A microscope condenser needs a body that keeps two lenses and an iris on one axis and slips from below into a 37 mm sleeve, 12.8 mm long, where a side screw clamps it. Above the sleeve's lower face, a 30 mm lens has the top of its rim at 16.5 mm, and a 13 mm lens with a 2.3 mm rim ends at 28.5 mm, just under the slide, in a 28 mm stage opening that starts at 26 mm. Below that face follow a 57.9 mm iris ring with its spring (1 to 3.2 mm), the leaves, a 58.6 mm plate (4.8 to 5.8 mm), a clip of 1 mm wire and a removable filter holder with barbs 59.45 mm across at 7.8 mm; the ring's 6 mm wide lever swings 60 degrees on the right, the nearest neighbour stands 34.5 mm off the axis, and 20,000 are made a year.

Everything here shares one axis, so the body is turned, from aluminium 6061, with the iris bores and the large lens seat cut from the same end. Black anodising keeps stray light down.

The spigot is 36.96 mm, which slides in the sleeve with 0.04 mm of play, and a shoulder sets the height. Above it the nose tapers to 20 mm; where it enters the stage opening it measures 24.7 mm and clears by 1.6 mm all round. Each lens rests on a ledge in a seat 0.1 mm wider than its glass.

The iris drops in from below. A 58 mm bore guides the ring, a step to 58.7 mm locates the plate, and two grooves take the wire clip and the holder's barbs. An outside of 61 mm leaves 0.7 mm of wall behind the grooves.

One slot, 35.6 mm wide and open at the bottom, lets the lever in during assembly, and its ends stop the lever after 60 degrees.

The part in OpenSCAD (millimetres):

```openscad
// Condenser body.

$fn = 180;

FIT = 0.04;  // comes off a shaft that runs or slips in its bore
HOLD_BORE = 37;
IRIS_D = 61;
IRIS_BORE = 58.7;
IRIS_LOW = -9;
CONDENSER_TOP = 28.5;
GROOVE_D = 59.6;
GROOVE_W = 1.1;
GROOVE_Z = [-8.3, -6.8];
TOP_LENS_RIM = 2.3;
CONDENSER_SEAT = 16.5;
IRIS_PLATE_Z = -4.8;
IRIS_RING_Z = -3.2;
IRIS_RING_T = 1.7;
IRIS_RING_D = 57.9;
IRIS_CEILING = -1;
IRIS_SWING = 60;
LEVER_W = 6;
LEVER_SLOT = IRIS_D * sin(IRIS_SWING / 2 + asin(LEVER_W / IRIS_D));
eps = 0.01;

// A turned profile of [diameter, z] from cylinders, each given as [diameter, z at its end].
function steps(start, lengths) = [
    for (i = [0 : len(lengths) - 1])
        each [[lengths[i][0], i == 0 ? start : lengths[i - 1][1]], lengths[i]]
];

CONDENSER_OUTSIDE = [
    [IRIS_D - 0.6, IRIS_LOW],
    [IRIS_D, IRIS_LOW + 0.3],
    [IRIS_D, -0.5],
    [IRIS_D - 1, 0],
    [HOLD_BORE - FIT, 0],
    [HOLD_BORE - FIT, 19.5],
    [20, CONDENSER_TOP]
];
CONDENSER_BORE = concat(
    steps(IRIS_LOW, [
        for (z = GROOVE_Z) each [[IRIS_BORE, z], [GROOVE_D, z + GROOVE_W]],
        [IRIS_BORE, IRIS_PLATE_Z],
        [IRIS_RING_D + 0.1, IRIS_CEILING],
        [30.1, CONDENSER_SEAT],
        [28, 17]
    ]),
    steps(26, [[12.3, CONDENSER_TOP - TOP_LENS_RIM], [13.1, CONDENSER_TOP]])
);

module turned(outside, bore) {
    rotate_extrude()
        polygon([
            for (p = outside) [p[0] / 2, p[1]],
            for (i = [len(bore) - 1 : -1 : 0]) [bore[i][0] / 2, bore[i][1]]
        ]);
}

difference() {
    turned(CONDENSER_OUTSIDE, CONDENSER_BORE);
    // its ends stop the lever
    translate([-LEVER_SLOT / 2, 0, IRIS_LOW - eps])
        cube([LEVER_SLOT, IRIS_D, IRIS_RING_Z + IRIS_RING_T + 0.2 - IRIS_LOW + eps]);
}
```
